- Job: clamp a steel oil tube into a car's steering gear, after the fitter has seated and aimed the tube.
- Tube: 10 mm outside, with a 14 mm flange, 1.4 mm thick. The flange's back is flat out to 13.4 mm and has a 0.3 mm root radius. Behind it the tube is straight for 47 mm, then bends.
- Port: M16 x 1.5, core 14.4 mm. The flange lands on a shoulder 15 mm below the port's face. The last 5 mm above the shoulder have no thread.
- The part stays on the tube for good, turns freely, and must draw clear of the port with the flange seated.
- Tightened to 25 Nm with an open spanner, 22 mm at most.
- The flange yields at 235 MPa.
- Oil and road salt.
- 20,000 are needed each year.

The seated flange leaves 13.6 mm of port to fill. The shank under the head is 16 mm long, so the head stays 2.4 mm off the port's face and all the preload reaches the flange. At 22.5 mm overall, the nut still has room on the straight leg to draw clear.

The nose is plain, 14 mm across and 3.5 mm long, to pass the thread's 14.4 mm core and reach through the unthreaded part of the port. Its flat face bears on 47.7 mm². An oiled thread at 25 Nm gives about 10.4 kN, so the flange sees 218 MPa, under its 235. A small countersink clears the flange's root radius. The 10.3 mm bore leaves 0.3 mm of play on the tube.

It is cold formed from C10C wire and pierced, which suits 20,000 a year and a blank without undercuts. The M16 thread is rolled on a 14.9 mm blank, with 9.1 mm at full depth, and stops short of the head, where the dies can't reach. The hexagon is 19 mm across flats. Zinc plating resists the salt.

The model, in FreeCAD:

```python
"""Tube nut."""

import math

import FreeCAD as App
import Part
from FreeCAD import Vector

FLANGE_D = 14
FLANGE_CROWN, ROOT_R = 0.3, 0.3
THREAD_D, PITCH = 16, 1.5
NUT_L, HEX_AF, HEX_H = 22.5, 19, 6.5
HEX_CORNERS = 21.6
NOSE_D, NOSE_L = FLANGE_D, 3.5
BLANK_D = 14.9  # pitch diameter of class 6g, with room for the zinc; left plain under the head
THREAD_FROM, THREAD_TO = NOSE_L + 0.8, NUT_L - HEX_H - PITCH
NUT_BORE, NUT_CHAMFER = 10.3, 0.4


def nut_profile(shank_d):
    """Half the nut's section, from the nose up, with the threaded part at this diameter. Its countersink clears the flange's root."""
    bore, nose, shank, blank, corner = NUT_BORE / 2, NOSE_D / 2, shank_d / 2, BLANK_D / 2, HEX_CORNERS / 2
    under, run_in, c = NUT_L - HEX_H, shank - blank, NUT_CHAMFER
    thread = [(shank, THREAD_FROM + run_in), (shank, THREAD_TO - run_in), (blank, THREAD_TO)] if run_in else []
    return [(bore, ROOT_R), (bore + ROOT_R, 0), (nose - FLANGE_CROWN, 0), (nose, FLANGE_CROWN), (nose, NOSE_L), (blank, THREAD_FROM),
            *thread, (blank, under), (HEX_AF / 2, under), (corner, under + c), (corner, NUT_L - 2 * c), (HEX_AF / 2 - c / 2, NUT_L),
            (bore + c, NUT_L), (bore, NUT_L - c)]


hex_r = HEX_AF / 2 / math.cos(math.pi / 6)
hex_points = [Vector(hex_r * math.cos(i * math.pi / 3), hex_r * math.sin(i * math.pi / 3), 0) for i in range(6)]
hexagon = Part.Face(Part.makePolygon(hex_points + hex_points[:1])).extrude(Vector(0, 0, NUT_L))

points = [Vector(r, 0, z) for r, z in nut_profile(THREAD_D)]
turned = Part.Face(Part.makePolygon(points + points[:1])).revolve(Vector(0, 0, 0), Vector(0, 0, 1), 360)
turned.rotate(Vector(0, 0, 0), Vector(0, 0, 1), 30)  # seam at the middle of a flat, so the corners stay whole

nut = turned.common(hexagon)

result = nut
Part.show(result)
```
